A fighting robot's spinning drum needs an arm at its motorless end, on the robot's right side. The arm reaches forward from the body and holds one bearing. We build ten a year, for indoor use.

Measure from the drum's axis, and sideways from the robot's centreline.

- Bearing: 15 × 28 × 7 mm, from 41.5 to 48.5 sideways; it locates the drum. Load up to 2,240 N, mostly downward.
- Drum: Ø64, its end at 40; its teeth sweep Ø80 and must reach at least 10 mm past the arm.
- Body: front face 42 behind the axis, ±34 high. M3 threads at 56 and 81 sideways, ±27 high. A pointed window 22.4 × 37.6, 4 deep, is centred at 59.5.
- Skid below: two M3 screws at 65.5 sideways, 23 and 9 behind the axis, on a plane that is 34 below it at the body and rises forward at 16.2°.
- Lock pin: Ø4, parallel to the axis, 19 behind it; its ring magnet, Ø12 × 3, ends at 90.

The load runs from the bearing back to the body and down to the skid, which stands about 20 mm further out. I print the arm in PETG on its side, so that the layers lie along the load.

The bearing's pressure is 2,240/(28 × 7) = 11 MPa, which PETG carries directly. Printed holes come out small, so the seat is bored to 27.94 mm for a light press. A 5 mm boss carries it toward the drum, with at least 3.5 mm of wall around it, but only 2.8 mm between it and the lock pin's hole. The shoulder behind is 25.4 mm wide and touches only the outer ring.

The outline is a wedge, 68 mm high at the body and 18 at the nose, which stops 24 mm ahead of the axis. A pointed key takes the shear: 2,240 N over 572 mm² is 4 MPa. The four screws go in from the front, through pockets in the slopes.

A large pocket lightens the outer side. In it stand a 16 mm column for the lock pin and magnet, and a 3 mm rib.

The part in build123d (millimetres):

```python
"""Idler arm: x runs rearward from the drum's axis, y down, and z outward from the inner face, 46.5 mm from the robot's centreline."""

from math import atan, cos, degrees, radians, sin, tan
from build123d import *

SIDES = (1, -1)
UP = (Align.CENTER, Align.CENTER, Align.MIN)
DOWN = (Align.CENTER, Align.CENTER, Align.MAX)
M3_CLEAR = 3.4
M3_BORE = 6
INSERT_D = 4
INSERT_SHORT = 4
INSERT_RELIEF = 1
EDGE = 0.4  # broken edges and lead-ins
SLIP = 0.2  # play between printed pieces
AXIS_Z = 46  # height of the drum's axis above the floor
BODY_W = 180
CHASSIS_H = 68
CHASSIS_Z = AXIS_Z - CHASSIS_H / 2
DRUM_Y, ARM_W = -42, 43.5
ARM_X = BODY_W / 2 - ARM_W
ARM_OUTLINE = [(-DRUM_Y, CHASSIS_H / 2), (-20, 16), (-24, 9)]  # lower half
BOSS_OUTLINE, BOSS_T = [(24, 9), (0, 20.5), (-14.5, 16), (-17.5, 7)], 5
POCKET_FLOOR = 8.5
IDLER_POCKET = [(36, 20), (19, 20), (-17, 9.5)]  # lower half
ARM_SCREWS = [(across, s * 27) for across in (9.5, 34.5) for s in SIDES]
ARM_GRIP, ROOF_L = 10.5, 12
KEY_AT, KEY_W, KEY_H, KEY_L = 13, 22, 37, 3.5
LOCK_R = 19
LOCK_HOLE = 4.4
LOCK_RIB = 3
LOCK_BOSS_D = 16
MAGNET_D = 12
MAGNET_T = 3
SKID_X = 65.5
SKID_SCREWS = (-19, -33)
ARM_SLOPE = atan((ARM_OUTLINE[0][1] - ARM_OUTLINE[1][1]) / (ARM_OUTLINE[0][0] - ARM_OUTLINE[1][0]))
BEARING_D = 28
BEARING_W = 7
HEAD_ROOM = 2.4
SHOULDER_D = 25.4
IDLER_SEAT = BEARING_D - 0.06  # light press


def across(x, y, side=1, angle=0):
    """A frame on an axis that runs across the robot: z points out to that side, x rearward and then raised by angle."""
    return Plane((side * x, y, AXIS_Z), x_dir=(0, cos(radians(angle)), sin(radians(angle))), z_dir=(side, 0, 0)).location


def mirrored(half):
    """A closed outline from its lower half."""
    return [*half, *[(x, -y) for x, y in reversed(half)]]


def bore(d, depth):
    """A flat-bottomed hole down from the current locations."""
    Cylinder(d / 2, depth, align=DOWN, mode=Mode.SUBTRACT)


def under_arm(y):
    """The point (y, z) on the arms' lower slope, in the robot's axes: y rearward from the body's front face, z up from the floor."""
    return y, CHASSIS_Z - y * tan(ARM_SLOPE)


def ends(part, *which):
    """The outer edges of a part's bottom (0) and top (-1) faces."""
    return [e for k in which for e in part.faces().sort_by(Axis.Z)[k].outer_wire().edges()]


def rim(part, d, z):
    """The round edge of diameter d at height z."""
    return [e for e in part.edges().filter_by(GeomType.CIRCLE).filter_by_position(Axis.Z, z - 0.01, z + 0.01) if abs(e.radius - d / 2) < 0.01]


FLIP = Rot(180, 0, 0)
ARMS = [across(ARM_X, DRUM_Y, s) for s in SIDES]
SKIDS = [Pos(s * SKID_X) for s in SIDES]
SKID_HOLES = [Location((0, *under_arm(y)), (180 - degrees(ARM_SLOPE), 0, 0)) for y in SKID_SCREWS]


def key_outline(play):
    """An arm's key; its pointed ends let the window print without support."""
    x, y = KEY_W / 2 + play, KEY_H / 2 + 1.5 * play
    with BuildSketch() as outline:
        Polygon((0, -y), (x, x - y), (x, y - x), (0, y), (-x, y - x), (-x, x - y), align=None)
    return outline.sketch


def arm(side):
    """The wedge that both arms share: x rearward from the drum's axis, z outward from the inner face."""
    with BuildPart() as wedge:
        with BuildSketch():
            Polygon(*mirrored(ARM_OUTLINE), align=None)
        extrude(amount=ARM_W)
        chamfer(ends(wedge, -1), EDGE)
        with BuildSketch():
            Polygon(*mirrored(BOSS_OUTLINE), align=None)
        extrude(amount=-BOSS_T)
        extrude(Location((-DRUM_Y, 0, KEY_AT), (0, 90, 0)) * key_outline(0), KEY_L, dir=(1, 0, 0))
        chamfer(wedge.faces().sort_by(Axis.X)[-1].edges(), 2 * EDGE)
        with Locations(*[Location((-DRUM_Y - ARM_GRIP, y, z), (0, -90, 0)) for z, y in ARM_SCREWS]):
            Cylinder(M3_BORE / 2, -DRUM_Y, align=UP, mode=Mode.SUBTRACT)
            bore(M3_CLEAR, ARM_GRIP)
        # The pockets' feather-edged roofs are cut back
        for z, y in ARM_SCREWS:
            with BuildSketch(Plane((-DRUM_Y - ROOF_L, y, z), x_dir=(1, 0, 0), z_dir=(0, y, 0))):
                SlotOverall(ARM_W / 2, M3_BORE, align=(Align.MAX, Align.CENTER))
            extrude(amount=M3_BORE, mode=Mode.SUBTRACT)
        with Locations(*[ARMS[side].inverse() * SKIDS[side] * hole for hole in SKID_HOLES]):
            bore(INSERT_D, INSERT_SHORT + INSERT_RELIEF)
    return wedge.part


with BuildPart() as idler_arm:
    add(arm(1))
    with BuildSketch(Plane.XY.offset(POCKET_FLOOR)) as pocket:
        Polygon(*mirrored(IDLER_POCKET), align=None)
        fillet(pocket.vertices(), LOCK_RIB)
        with Locations((LOCK_R, 0)):
            Circle(LOCK_BOSS_D / 2, mode=Mode.SUBTRACT)
            Rectangle(-DRUM_Y, LOCK_RIB, align=(Align.MIN, Align.CENTER), mode=Mode.SUBTRACT)
    extrude(amount=ARM_W, mode=Mode.SUBTRACT)
    with Locations(Pos(0, 0, -BOSS_T) * FLIP):
        bore(IDLER_SEAT, BEARING_W)  # seat of a 6902 bearing
        bore(SHOULDER_D, BEARING_W + HEAD_ROOM)
    chamfer(rim(idler_arm, IDLER_SEAT, -BOSS_T), EDGE)
    with Locations((LOCK_R, 0, ARM_W)):
        Hole(LOCK_HOLE / 2)
        bore(MAGNET_D + SLIP, MAGNET_T + SLIP / 2)

result = idler_arm.part
```
